At a robot's wrist, a drive tube has to turn a shaft at right angles, 1:1, while a second shaft runs through its middle. Design the gear on the tube. Distances are from the point where the axes cross.

- Mate: 24 teeth, module 2.5, 20° pressure angle.
- Outside: a 66 mm room up to 42; two bearings, 45 × 75 × 16, from 42 to 74, a 0.5 mm shim before them and a circlip after; a 45 mm seal lip from 77 to 85.
- Inside: a 12 mm shaft on two 28 mm bearings at 28 to 36 and 62 to 70. Its own gear ends at 24. A seal, 28 mm outside, sits at 88 to 95.
- Rear: the tube, 30 mm across, enters from 125 to 96, with a 4 mm key at 106 to 122.

Worst torque 12.5 N m, 2,400 rpm, in grease. 300 a year.

One piece does everything here: teeth, journal, inner bearing seats and tube socket. All the diameters are turned on one axis and the seats finished by grinding, so the two drives stay concentric.

The cone has 24 teeth of module 2.5, is 63 mm across in its 66 mm room, and starts at 24.5, just behind the inner gear. The teeth are milled stubs, about 6 mm long; a brake stop loads them with about 450 N. In 16MnCr5 they are case-hardened, then lapped with their mate. A 50 mm collar bears on the shim, which sets the backlash.

Behind it a 45 mm journal runs to 125, grooved for the circlip at 74. The bore is 28 mm for the bearings, narrows to 24 between them as a shoulder, and opens to 30 for the tube. The keyway is blind, so it ends in a 34 mm recess, 4 mm wide, where the broach runs out.

The model, in build123d:

```python
"""Tube mitre. Its hub carries the mitre shaft's bearings and the socket's seal, and takes the drive tube and its key."""

import math
from collections import namedtuple
from build123d import *

Seat = namedtuple("Seat", "axis d mouth floor at lead keep", defaults=[(0, 0), 0, 0])  # a machined round face or bore, its lead-in, and the spigot that it leaves
Groove = namedtuple("Groove", "axis bore cord face way at", defaults=[(0, 0)])  # for an O-ring in a flat face
Slot = namedtuple("Slot", "start end mouth floor")  # sunk along z, between the centres of its round ends
Turned = namedtuple("Turned", "start steps bores grooves recesses noses", defaults=[(), (), (), (0, 0)])  # steps and bores: (diameter, up to z); grooves outside, recesses inside: (diameter, from z, to z); noses: long lead-ins at its start, outside and inside
Mitre = namedtuple("Mitre", "teeth front back")  # its apex is the piece's origin
Key = namedtuple("Key", "width length shaft_depth hub_depth")  # DIN 6885 A
Keyway = namedtuple("Keyway", "bore key start end")  # broached in a hub, towards +x
Spline = namedtuple("Spline", "start end")  # hobbed on a stem or broached in a hub; a tooth of the stem points to +x
Clip = namedtuple("Clip", "d thick groove slot lug back")  # DIN 471 and DIN 472
Bearing = namedtuple("Bearing", "bore outside width")


def ring(d, count, first=0, about=(0, 0), step=None):
    """Places on a bolt circle."""
    turns = [math.radians(first + k * (step or 360 / count)) for k in range(count)]
    return [(about[0] + d / 2 * math.cos(t), about[1] + d / 2 * math.sin(t)) for t in turns]


def polar(radius, angle, about=(0, 0)):
    return ring(2 * radius, 1, angle, about)[0]


LEAD = 0.5
SMALLEST_BORE = 10  # narrower holes are left as drilled
PITCH = {3: 0.5, 4: 0.7, 5: 0.8, 6: 1, 8: 1.25, 10: 1.5, 12: 1.75, 14: 2, 16: 2}
PRESSURE_ANGLE = 20
MITRE_MODULE, MITRE_BACKLASH, MITRE_ADDENDUM, MITRE_DEDENDUM = 2.5, 0.08, 0.8, 1.2  # stub teeth with a round root
SPLINE_MODULE = 0.4
SPLINE_TEETH = 27
SPLINE_SHIFT = 0.375
SPLINE_D = 12
SPLINE_BORE = 10.6
KEY_4 = Key(4, 16, 2.5, 1.8)
CLIP_45 = Clip(45, 1.75, 42.5, 1.85, 6.7, 4.7)
B6001 = Bearing(12, 28, 8)
B6906 = Bearing(30, 47, 9)
B6009 = Bearing(45, 75, 16)
SHIM_45 = Bearing(45, 55, 0.5)
KEY_SLOT_WIDTH = 6
NECK_SHOULDER = 42
NECK_CLIP = NECK_SHOULDER + 2 * B6009.width
LARGE_MITRE = Mitre(24, 24.5, 36)
SHAFT_SHOULDER = 28
SHAFT_CLIP = 70
CROSS_BEARINGS = (SHAFT_SHOULDER, SHAFT_CLIP - B6001.width)
CROSS_BORES = [(B6001.outside, SHAFT_SHOULDER + B6001.width), (24, CROSS_BEARINGS[1])]
TUBE_SOCKET = (95, 125)
TUBE_KEY_END = TUBE_SOCKET[1] - 21
TUBE_MITRE = Turned(LARGE_MITRE.back, [(50, NECK_SHOULDER - SHIM_45.width), (B6009.bore, TUBE_SOCKET[1])], grooves=[(CLIP_45.groove, NECK_CLIP, NECK_CLIP + CLIP_45.slot)],
                    recesses=[(34, TUBE_KEY_END - 4, TUBE_KEY_END)])
TUBE_MITRE_BORES = [*CROSS_BORES, (B6001.outside, TUBE_SOCKET[0]), (B6906.bore, TUBE_SOCKET[1])]
TUBE_MITRE_KEYWAY = Keyway(B6906.bore, KEY_4, TUBE_KEY_END, TUBE_SOCKET[1])
BOTTOM = (Align.CENTER, Align.CENTER, Align.MIN)


def point(axis, at, level):
    return Vector(*{"X": (level, *at), "Y": (at[0], level, at[1]), "Z": (*at, level)}[axis])


def station(axis, level, way=1, at=(0, 0), turn=0):
    """A place whose z runs along the axis (way -1: against it), and whose x is turned from the first cross axis towards the second."""
    return Plane(point(axis, at, level), x_dir=point(axis, polar(1, turn), 0), z_dir=point(axis, (0, 0), way)).location


def side(y):
    """The plane at y, with the piece's x and z as its own x and y; it looks towards -y."""
    return Plane.XZ.offset(-y)


def way_of(start, end):
    return 1 if end > start else -1


def barrel(axis, d, start, end, at=(0, 0), end_d=None, mode=Mode.ADD):
    """A cylinder along an axis, or a cone that ends at end_d."""
    with Locations(station(axis, start, way_of(start, end), at)):
        if end_d is None:
            return Cylinder(d / 2, abs(end - start), align=BOTTOM, mode=mode)
        return Cone(d / 2, end_d / 2, abs(end - start), align=BOTTOM, mode=mode)


def outline(corners, plane=Plane.XY):
    """A face through corners (u, v) or (u, v, radius)."""
    if sum(a[0] * b[1] - a[1] * b[0] for a, b in zip(corners, corners[1:] + corners[:1])) < 0:
        corners = corners[::-1]
    with BuildSketch(plane) as sketch:
        with BuildLine():
            Polyline(*[c[:2] for c in corners], close=True)
        make_face()
        for u, v, radius in [c for c in corners if len(c) > 2]:
            fillet(sketch.vertices().sort_by_distance((u, v, 0))[0], radius)
    return sketch.sketch.face()


def lathed(axis, profile, at=(0, 0), mode=Mode.ADD):
    """A body of revolution from its half section: (radius, level) or (radius, level, edge radius)."""
    radial, along = point(axis, (1, 0), 0), point(axis, (0, 0), 1)
    plane = Plane(point(axis, at, 0), x_dir=radial, z_dir=radial.cross(along))
    return revolve(outline(profile, plane), Axis(plane.origin, along), mode=mode)


def pitch_of(holes):
    return holes.pitch or PITCH[holes.d]


def groove_sizes(groove):
    """Middle diameter, width and depth: the ring is squeezed by a fifth."""
    return groove.bore + groove.cord, round(1.35 * groove.cord, 1), round(0.8 * groove.cord, 1)


def cutters(f):
    """What a seat, slot, O-ring groove, keyway, hub's spline or set of holes takes away. A blind thread has its tap drill 3 pitches deeper."""
    if isinstance(f, Slot):
        with BuildSketch(Plane.XY.offset(f.mouth)) as slot:
            SlotCenterPoint((Vector(f.start) + Vector(f.end)) / 2, f.end, KEY_SLOT_WIDTH)
        return [extrude(slot.sketch, f.floor - f.mouth, mode=Mode.PRIVATE)]
    if isinstance(f, Spline):
        return [prism(broach_outline(), "Z", f.start, f.end, mode=Mode.PRIVATE)]
    if isinstance(f, Keyway):
        return [prism(rectangle((0, f.bore / 2 + f.key.hub_depth), about(0, f.key.width)), "Z", f.start, f.end, mode=Mode.PRIVATE)]
    if isinstance(f, Groove):
        d, width, depth = groove_sizes(f)
        return [lathed(f.axis, rectangle(about(d / 2, width), (f.face, f.face + f.way * depth)), f.at, Mode.PRIVATE)]
    if isinstance(f, Seat):
        r, inner, sunk = f.d / 2, f.keep / 2, f.mouth + way_of(f.mouth, f.floor) * f.lead
        if f.keep:
            section = [(inner - f.lead, f.mouth), (r, f.mouth), (r, f.floor), (inner, f.floor)] + [(inner, sunk)] * bool(f.lead)
        else:
            section = [(r + f.lead, f.mouth), (0, f.mouth), (0, f.floor), (r, f.floor)] + [(r, sunk)] * bool(f.lead)
        return [lathed(f.axis, section, f.at, Mode.PRIVATE)]
    section = [(0, f.mouth), (f.d / 2, f.mouth), (f.d / 2, f.end)]
    if f.kind == "tapped":
        r, floor = (f.d - pitch_of(f)) / 2, f.end + 3 * pitch_of(f) * way_of(f.mouth, f.end)
        section += [(r, f.end), (r, floor)]
    hole = lathed(f.axis, section + [(0, section[-1][1])], mode=Mode.PRIVATE)
    return [hole.moved(Pos(point(f.axis, at, 0))) for at in f.at]


def machine(*features):
    if features:
        add([cutter for f in features for cutter in cutters(f)], mode=Mode.SUBTRACT)


def prism(corners, axis, start, end, draft=0, mode=Mode.ADD):
    """An outline across an axis, extruded from start to end."""
    plane = {"X": Plane.YZ.offset(start), "Y": side(start), "Z": Plane.XY.offset(start)}[axis]
    return extrude(outline(corners, plane), abs(end - start), dir=point(axis, (0, 0), way_of(start, end)), taper=draft, mode=mode)


def chamfered(steps, start, inside, nose=0):
    """The corners (radius, z) of stepped diameters, with a lead-in on each outer edge; nose is a longer one at the start."""
    beyond = 2 * max(d for d, _ in steps) if inside else 0
    sizes, corners, way = [beyond, *[d for d, _ in steps], beyond], [], -1 if inside else 1
    for k, (d, end) in enumerate(steps):
        for z, neighbour, into in ((start, sizes[k], 1), (end, sizes[k + 2], -1)):
            lead = nose if nose and not corners else min(LEAD, way * (d - neighbour) / 4)
            corners += [(d / 2 - way * lead, z), (d / 2, z + into * lead)][::into] if lead > 0 and d >= inside * SMALLEST_BORE else [(d / 2, z)]
        start = end
    return corners


def turned_profile(t):
    """Outside and bore of a turned piece, each from its start to its end."""
    return chamfered(t.steps, t.start, False, t.noses[0]), chamfered(t.bores or [(0, t.steps[-1][1])], t.start, True, t.noses[1])


def sink_groove(d, start, end):
    lathed("Z", [(d / 2, start), (d, start), (d, end), (d / 2, end)], mode=Mode.SUBTRACT)


def turn(t, profile=None):
    """Revolves a turned piece about z, and sinks its grooves."""
    outside, bore = profile or turned_profile(t)
    lathed("Z", outside + bore[::-1])
    for groove in t.grooves:
        sink_groove(*groove)
    for recess in t.recesses:
        barrel("Z", *recess, mode=Mode.SUBTRACT)


def half_gap(radius, pitch_radius, module, backlash):
    """Half the angle between two involute flanks, in radians."""
    involute = lambda angle: math.tan(angle) - angle
    base = pitch_radius * math.cos(math.radians(PRESSURE_ANGLE))
    return (math.pi * module / 2 + backlash) / (2 * pitch_radius) - involute(math.radians(PRESSURE_ANGLE)) + involute(math.acos(min(base / radius, 1)))


def spline_gain():
    """What the profile shift adds to the thickness of a stem's tooth."""
    return 2 * SPLINE_SHIFT * SPLINE_MODULE * math.tan(math.radians(PRESSURE_ANGLE))


def broach_outline():
    """The corners of a hub's spline: three points of each flank; its tips are left by the bore."""
    half_tooth = lambda r: 180 / SPLINE_TEETH - math.degrees(half_gap(r, SPLINE_MODULE * SPLINE_TEETH / 2, SPLINE_MODULE, -spline_gain()))
    flank = [(r, half_tooth(r)) for r in (SPLINE_BORE / 2 - 0.05, (SPLINE_BORE + SPLINE_D) / 4, SPLINE_D / 2)]
    return [polar(r, 360 * k / SPLINE_TEETH - way * angle) for k in range(SPLINE_TEETH) for way in (1, -1) for r, angle in flank[::way]]


def mitre_blank(mitre):
    """The corners (radius, z) of a mitre gear's cone, from its front face to its back."""
    pitch, rise = MITRE_MODULE * mitre.teeth / 2, MITRE_ADDENDUM * MITRE_MODULE / math.sqrt(2)
    return [(mitre.front * (pitch + rise) / (pitch - rise), mitre.front), (pitch + rise, pitch - rise), (pitch + rise, pitch - rise + 1), (2 * pitch + 1 - mitre.back, mitre.back)]


def mitre_gap(mitre, level):
    """One tooth gap, about +x, where the plane z = level cuts it: involute flanks of the back cone's gear, and a round root."""
    pitch = MITRE_MODULE * mitre.teeth / math.sqrt(2)
    low = pitch - MITRE_DEDENDUM * MITRE_MODULE
    r = pitch * half_gap(pitch - 0.6 * MITRE_MODULE, pitch, MITRE_MODULE, MITRE_BACKLASH) * 0.93
    flank = [(low + r - r * math.cos(t), r * math.sin(t) / pitch) for t in map(math.radians, (25, 50, 75))]
    flank += [(rho := pitch + h * MITRE_MODULE, half_gap(rho, pitch, MITRE_MODULE, MITRE_BACKLASH)) for h in (-0.4, -0.1, 0.25, 0.6, 0.95)]
    places = [(rho, -a) for rho, a in flank[::-1]] + [(low, 0)] + flank
    return [Vector(*polar(level * rho / (2 * pitch - rho), math.degrees(a) * math.sqrt(2)), level) for rho, a in places]


def mitre_teeth(mitre):
    """Cuts the gaps of a straight mitre gear; a gap faces +x."""
    sections = []
    for level in (mitre.front - 4, mitre.back):
        places = mitre_gap(mitre, level)
        sections.append(Wire([Edge.make_spline(places), Edge.make_line(places[-1], places[0])]))
    with PolarLocations(0, mitre.teeth):
        add(Solid.make_loft(sections, ruled=True), mode=Mode.SUBTRACT)


def mitre_profile(mitre, stem, bores=None):
    """Outside and bore of a mitre gear on its stem."""
    stem_corners = [c for c in chamfered(stem.steps, stem.start, False) if c[1] > stem.start + LEAD]
    end = stem.steps[-1][1]
    return [*dict.fromkeys([*mitre_blank(mitre), (stem.steps[0][0] / 2, stem.start), *stem_corners])], chamfered(bores or [(0, end)], mitre.front, True)


def rectangle(u, v, radius=0):
    return [(a, b, radius)[: 3 if radius else 2] for a, b in ((u[0], v[0]), (u[1], v[0]), (u[1], v[1]), (u[0], v[1]))]


def about(centre, size):
    return centre - size / 2, centre + size / 2


with BuildPart() as mitre:
    turn(TUBE_MITRE, mitre_profile(LARGE_MITRE, TUBE_MITRE, TUBE_MITRE_BORES))
    machine(TUBE_MITRE_KEYWAY)
    mitre_teeth(LARGE_MITRE)

result = mitre.part
```
